Seal between a motor's flat rear face and its plastic encoder cover, IP65, with some oil mist. Datum: shaft axis, y up.

- Two 4 mm feet on the cover, at (-16.1, 11.3) and (16.1, -11.3), fix the gap at 0.8 mm. Screws run through them.
- The cover's outline is 40 mm square with 3.5 mm corners. At 45° and 225° it is cut back to 19.3 mm from the axis by arcs of 12 mm radius.
- The cover's wall is 1.5 mm thick. Past each foot runs an inner wall, an arc between 11.8 and 13.2 mm radius about a point 30 mm out at 145° and 325°.
- Open M3 holes in the motor's face at (∓15, ±15) must stay outside the sealed room.
- It is laid on over a circuit board 32 mm across.
- 100,000 a year; two screws give all the force.

Two small screws can't squeeze a broad flat gasket evenly, so I put the pressure on a narrow bead. The carrier is as thick as the gap, 0.8 mm, and the bead adds 0.24 mm. When the feet touch, the rubber is pressed by 0.24/1.04 = 23%.

The bead is 0.6 mm wide and starts 0.45 mm inside the cover's edge. At the two screw corners it leaves the edge and follows the inner wall, so the feet and the M3 holes lie outside the seal.

The carrier fills the cover's outline and stands 0.1 mm proud. Its 32.6 mm opening passes over the board, and two 4.1 mm holes drop over the feet and place it. Nitrile rubber stands oil, and compression moulding forms bead and carrier in one piece.

The model, in OpenSCAD:

```openscad
// Encoder gasket.

$fn = 192;

SQUARE = 40;
CORNER_R = 3.5;
RELIEF_AT = 19.3;  // from the axis to the floor of the two corner reliefs: 0.2 clear of the head of an M4 cap screw
RELIEF_R = 12;
RELIEF_EDGE_R = 0.8;
MOUNT_ANGLE = 45;
GASKET_GAP = 0.8;
// the bead that the cover presses flat rises by this share of the thickness
BEAD_RISE = 0.3;
BEAD_W = 0.6;
BEAD_INSET = 0.45;
FOOT_D = 4;
COVER_SCREW_R = 19.7;
COVER_SCREW_ANGLE = 145;
BOARD_D = 32;
// an arc across each corner that has screws in it
BULKHEAD_AT = 30;
BULKHEAD_R = 12;
BULKHEAD_T = 1.2;

EDGE_STEPS = 20;   // facets in each rounded end of a corner arc
ARC_STEPS = 36;    // facets in each corner arc
BEAD_STEPS = 12;   // facets in each rounded edge of the bead
eps = 0.01;

function polar(r, degrees) = [r * cos(degrees), r * sin(degrees)];

// The body's square, with a relief behind each mounting hole.
module body_section(inset = 0) {
    offset(r = RELIEF_EDGE_R) offset(delta = -RELIEF_EDGE_R)
        difference() {
            offset(r = CORNER_R - inset)
                square(SQUARE - 2 * CORNER_R, center = true);
            for (half_turn = [0, 180])
                translate(polar(RELIEF_AT + RELIEF_R, MOUNT_ANGLE + half_turn))
                    circle(RELIEF_R + inset);
        }
}

// The +x +y corner of a square of half-width h, cut by a circle of radius r about c,
// with its two edges rounded by edge_r; the whole line is then moved inwards by d.
function cut_corner(h, c, r, edge_r, d) =
    let (
        m = h - edge_r,
        reach = r + edge_r,
        a = [m, c.y - sqrt(pow(reach, 2) - pow(c.x - m, 2))],
        b = [c.x - sqrt(pow(reach, 2) - pow(c.y - m, 2)), m],
        ta = atan2(c.y - a.y, c.x - a.x),
        tb = atan2(c.y - b.y, c.x - b.x)
    )
    [
        for (i = [0 : EDGE_STEPS])
            a + polar(edge_r - d, ta * i / EDGE_STEPS),
        for (i = [1 : ARC_STEPS - 1])
            c - polar(r + d, ta + (tb - ta) * i / ARC_STEPS),
        for (i = [0 : EDGE_STEPS])
            b + polar(edge_r - d, tb + (90 - tb) * i / EDGE_STEPS)
    ];

// The encoder cover's outline set in by inset, passing on the inner side of the cover's screws
// and of the open M3 holes in the motor's face. The line is then moved inwards by d.
function encoder_rim(inset, d = 0) =
    let (
        h = SQUARE / 2 - inset,
        relief = cut_corner(h, polar(RELIEF_AT + RELIEF_R, MOUNT_ANGLE),
                            RELIEF_R + inset, RELIEF_EDGE_R, d),
        bulkhead = cut_corner(h, polar(BULKHEAD_AT, COVER_SCREW_ANGLE - 90),
                              BULKHEAD_R + min(inset, BULKHEAD_T), 2.5 - inset, d)
    )
    [
        for (q = [0 : 3])
            for (p = q % 2 == 0 ? relief : bulkhead)
                [p.x * cos(90 * q) - p.y * sin(90 * q),
                 p.x * sin(90 * q) + p.y * cos(90 * q)]
    ];

function at_height(points, z) = [for (p = points) [p.x, p.y, z]];

// The bead along the rim, with both of its top edges rounded.
module bead(thickness) {
    r = BEAD_W / 3;
    shoulder = thickness * (1 + BEAD_RISE) - r;
    inner = BEAD_INSET + BEAD_W;

    // up the outer side, over the top and down the inner side
    rings = [
        at_height(encoder_rim(BEAD_INSET), thickness - eps),
        for (i = [0 : BEAD_STEPS])
            let (t = 90 * i / BEAD_STEPS)
            at_height(encoder_rim(BEAD_INSET, r * (1 - cos(t))), shoulder + r * sin(t)),
        for (i = [BEAD_STEPS : -1 : 0])
            let (t = 90 * i / BEAD_STEPS)
            at_height(encoder_rim(inner, -r * (1 - cos(t))), shoulder + r * sin(t)),
        at_height(encoder_rim(inner), thickness - eps)
    ];
    n = len(rings[0]);
    m = len(rings);

    polyhedron(
        points = [for (ring = rings) for (p = ring) p],
        faces = [
            for (k = [0 : m - 1])
                for (j = [0 : n - 1])
                    let (k1 = (k + 1) % m, j1 = (j + 1) % n)
                    each [
                        [k * n + j, k1 * n + j, k1 * n + j1],
                        [k * n + j, k1 * n + j1, k * n + j1]
                    ]
        ],
        convexity = 10
    );
}

module outline() {
    difference() {
        body_section(-0.1);
        circle(BOARD_D / 2 + 0.3);
        for (half_turn = [0, 180])
            translate(polar(COVER_SCREW_R, COVER_SCREW_ANGLE + half_turn))
                circle(FOOT_D / 2 + 0.05);
    }
}

// A flat carrier with a bead on it.
module gasket(thickness = GASKET_GAP) {
    union() {
        linear_extrude(thickness, convexity = 10) outline();
        bead(thickness);
    }
}

gasket();
```
